Each landing leg of a spraying drone holds a nozzle out to the side on a slim horizontal arm. From the leg's axis, the arm starts at the bottom of a 10.3 mm round socket at 14 mm; the socket's mouth is at 36 mm. At the far end it enters a nozzle block with a 10.1 mm bore, from 281 to 303 mm. One horizontal M4 bolt crosses each joint, at 23 and 294 mm, and the two must be parallel so that the nozzle points straight down. A branch may push the nozzle up with 50 N at 298 mm. The arm lives in chemical spray, and the service needs 480 a year.

Both sockets fit a 10 mm rod, and a tube saves most of its weight. The branch knock decides the metal: 50 N x 262 mm at the socket's mouth is 13.1 N m, and a 1 mm wall offers 58 mm³, so the stress is 226 MPa. That is too close to 6061's yield for a part that gets knocked. 7075-T6 yields at about 500 MPa.

The tube is sawn to 289 mm, which fills both sockets for 22 mm. Two 4.1 mm cross holes sit 9 mm from the ends. They run horizontally, so an upward push leaves them near the neutral axis. One jig drills both, which keeps the nozzle upright. The tube is anodised against the spray.

CAD program (CadQuery, mm):

```python
"""Outrigger."""

import cadquery as cq

RIGGER_D = 10
RIGGER_WALL = 1
RIGGER_FROM = 14
RIGGER_TO = 298
RIGGER_SCREW = 23
CROSS_HOLE = 4.1
ELBOW_SOCKET = 5
ELBOW_SCREW = -4

RIGGER_END = RIGGER_TO + ELBOW_SOCKET

cross_holes = (
    cq.Workplane("XZ")
    .pushPoints([(RIGGER_SCREW, 0), (RIGGER_TO + ELBOW_SCREW, 0)])
    .circle(CROSS_HOLE / 2)
    .extrude(RIGGER_D, both=True)
)

rod = (
    cq.Workplane("YZ")
    .workplane(offset=RIGGER_FROM)
    .circle(RIGGER_D / 2)
    .circle(RIGGER_D / 2 - RIGGER_WALL)
    .extrude(RIGGER_END - RIGGER_FROM)
    .cut(cross_holes)
)

result = rod
```
